Housing for a robot's two largest joint drives, 400 a year. z = 0 is where its flange lands on the link; output is +z. All sizes in mm.

- Link: bore 94, room round the flange 107 at the joint with the passing screws and 107.5 at the other; twelve M3 screws on a 100 circle from 0°, driven from +z; 3 mm pin at 187.5°. At one joint, eight more M3 screws with 5.5 heads must pass on that circle, at 45° and 75° of each quarter.
- Roller bearing: 90 outside, z 3 to 16. Its clamping ring lands at z 15, with M3 screws at 15° of each quarter on the same circle, and an O-ring of 1 mm cord.
- Gear ring: 85, z −36 to −26, twelve M4 on 75.
- Ball bearing: 52, z −44 to −37.
- Stator: 85, z −65.5 to −52.5, windings 5.5 longer each way.
- Rear cover: z −73.5, three M2.5 on 89.3 from 30°.

Torque and tilting reach 157 N m. Keep it light.

Gear, bearings and motor must share one axis, so I turn one piece of 6061-T6 with all their seats instead of stacking rings. A web between gear and motor holds the 52 mm ball bearing and the M4 threads of the gear ring. It ends at z −45.5, 1.5 mm clear of the windings.

The outside fits the link's bore with 0.12 mm of play over 11 mm behind the flange. It has the same diameter over 11 mm at the rear, where the M2.5 threads need the metal. Between them I take 2 mm off the radius to save mass. The thinnest wall between gear and flange is then 2.1 mm. At 157 N m its shear is 157,000 / (2π × 43.9² × 2.14) = 6 MPa, so torque doesn't decide it.

The flange is 106 mm across and 15 mm thick. Eight notches, 6 mm wide and open at the rim, let the passing screws through. A small rebate round the roller bearing takes the O-ring.

The part in FreeCAD (millimetres):

```python
"""Large drive housing."""

import math
import FreeCAD as App
import Part
from FreeCAD import Vector

PITCH = {2: 0.4, 2.5: 0.45, 3: 0.5, 4: 0.7, 5: 0.8, 6: 1.0}
CLEAR = {2: 2.4, 2.5: 2.9, 3: 3.4, 4: 4.5, 5: 5.5, 6: 6.6}
LEAD_IN, SLIP, PILOT_PLAY, TIGHT, BOND = 0.4, 0.02, 0.12, 0.02, 0.05  # chamfer; play of a seat and of a large pilot, press and bond line, on the diameter
BEARING_SEAT = 3
RING_PILOT = 1
HUB_PROUD = 7
RIM_REBATE = (1.3, 0.8)
DOWEL_D = 3
RING_THREAD = 7.5
BRAKE_THREAD = 8.5
FOIL_T = 0.2
GEAR_WALL = 9.5
BODY_LAND = 11
BODY_RELIEF = 2

# z = 0 is the back of its flange, and the output looks toward +z.
frame = 25  # size of the strain wave gear
bearing = (60, 90, 13, 74.2, 4.9)  # crossed roller bearing: bore, outside, width, rollers' circle, roller
flange = (106, 100, 12)  # outside, bolt circle, screws to the link
spline = (85, 10, 75, 12, 4, 16)  # circular spline and stator: outside; width, bolt circle, screws, thread, screw length
cup = (31.8, 40, 5, 20, 30, 8, 4, 10)  # flexspline: length, boss, boss thickness, bore, bolt circle, screws, thread, screw length
motor = (13, 5.5, 63, 51, 1.4, 2.2, 4.3)  # stack, end winding, stator bore, rotor bore, N m, bare rim, sleeve of its three leads
rotor_bearing = (40, 52, 7)  # bore, outside, width
disc = (64, 4, 37, 10, 28.3, 4)  # outside, thickness, centre, spoke width, radius that the slots reach, slot; under 350 MPa at peak torque

body = spline[0] + 9
brake_pcd = spline[0] + 4.3
teeth = frame * 2.54
front = BEARING_SEAT + bearing[2]
rim = front - RING_PILOT  # where housing and bearing ring meet
face = front + HUB_PROUD
cup_z = -disc[1]  # the torque disc lies on the hub's end, at z = 0
boss_z = cup_z - FOIL_T
spline_z = boss_z - cup[0]
bearing_z = spline_z - 1 - rotor_bearing[2]
wall_z = spline_z - GEAR_WALL
stack_z = wall_z - 1.5 - motor[1] - motor[0]
rear = stack_z - motor[1] - 2.5

RING_SCREWS = 4
BRAKE_SCREWS = 3
BRAKE_ANGLE = 30
WAIST_NOTCH = 6
WAIST_ANGLES = [quarter + a for quarter in range(0, 360, 90) for a in (45, 75)]  # eight screws of one joint pass the flange here


def polar(r, angle):
    return r * math.cos(math.radians(angle)), r * math.sin(math.radians(angle))


def circle(pcd, count, start=0):
    return [polar(pcd / 2, start + 360 * k / count) for k in range(count)]


def rod(d, z0, z1, at=(0, 0)):
    return Part.makeCylinder(d / 2, abs(z1 - z0), Vector(at[0], at[1], min(z0, z1)))


def holes(d, z0, z1, spots):
    return [rod(d, z0, z1, at) for at in spots]


def tapped(d, z, depth, spots):
    """Blind threads from the face at z; a negative depth goes down."""
    return [rod(d, z, z + depth, at).fuse(rod(round(d - PITCH[d], 2), z, z + depth + math.copysign(2 * PITCH[d], depth), at)).removeSplitter()
            for at in spots]


def corners(points):
    """The corners of a closed outline. A point's third value is a chamfer."""
    spots = [Vector(point[0], 0, point[1]) for point in points]
    run = []
    for k, point in enumerate(points):
        here = spots[k]
        if len(point) < 3:
            run.append(here)
            continue
        for near in (spots[k - 1], spots[(k + 1) % len(spots)]):
            run.append(here + (near - here).normalize() * point[2])
    return run


def section(points):
    """A half section of radius and z, ready to revolve."""
    run = corners(points)
    return Part.Face(Part.makePolygon(run + run[:1]))


FAR = 200  # reach of a trimming cut

mount_spots = circle(flange[1], flange[2])
housing_pin_angle = 180 + 90 / flange[2]
housing_pin_spot = polar(flange[1] / 2, housing_pin_angle)
ring_spots = circle(flange[1], RING_SCREWS, 180 / flange[2])
spline_spots = circle(spline[2], spline[3])
brake_spots = circle(brake_pcd, BRAKE_SCREWS, BRAKE_ANGLE)

WAIST_NOTCH_R = body / 2 + WAIST_NOTCH / 2 + 0.1


def waist_notches():
    """The way of the eight passing screws through the flange."""
    slot = Part.makeBox(FAR - WAIST_NOTCH_R, WAIST_NOTCH, face, Vector(WAIST_NOTCH_R, -WAIST_NOTCH / 2, 0))
    notch = rod(WAIST_NOTCH, 0, face, (WAIST_NOTCH_R, 0)).fuse(slot).removeSplitter()
    return [notch.rotated(Vector(0, 0, 0), Vector(0, 0, 1), angle) for angle in WAIST_ANGLES]


def body_relief():
    """The body is thinned between its pilot and its rear land."""
    pilot, ramp = (body - PILOT_PLAY) / 2, 3 * BODY_RELIEF
    return [(pilot, rear + BODY_LAND), (pilot - BODY_RELIEF, rear + BODY_LAND + ramp),
            (pilot - BODY_RELIEF, -BODY_LAND - ramp), (pilot, -BODY_LAND)]


def housing_section():
    r, gear, seat, pilot = flange[0] / 2, spline[0] / 2, (rotor_bearing[1] + SLIP) / 2, (body - PILOT_PLAY) / 2
    tips, stack, stop = round(teeth / 2 + 0.5, 1), stack_z + motor[0], gear - motor[5] + 1
    race, (wide, deep) = bearing[1] / 2, RIM_REBATE
    return [(pilot, rear, LEAD_IN), *body_relief(), (pilot, 0), (r, 0, LEAD_IN), (r, rim, LEAD_IN),
            (race + wide, rim), (race + wide, rim - deep), (race, rim - deep, 0.3), (race, BEARING_SEAT),
            (max(gear + 0.8, bearing[3] / 2 + 2), BEARING_SEAT), (gear + 0.3, BEARING_SEAT - 1.5), (gear + 0.3, spline_z + spline[1] + 1), (gear, spline_z + spline[1]),
            (gear, spline_z), (tips, spline_z), (tips, spline_z - 1), (seat, spline_z - 1, LEAD_IN), (seat, bearing_z), (seat - 2, bearing_z),
            (seat - 2, wall_z), (stop, wall_z), (stop, stack), (gear + BOND / 2, stack), (gear + BOND / 2, rear, LEAD_IN)]


housing = section(housing_section()).revolve(Vector(0, 0, 0), Vector(0, 0, 1), 360)
housing = housing.cut(holes(CLEAR[3], 0, front, mount_spots) + tapped(3, rim, -RING_THREAD, ring_spots) + waist_notches())
housing = housing.cut(holes(spline[4], wall_z, spline_z, spline_spots) + tapped(2.5, rear, BRAKE_THREAD, brake_spots))
housing = housing.cut(rod(DOWEL_D - TIGHT, 0, rim, housing_pin_spot))

result = housing.removeSplitter()
Part.show(result)
```
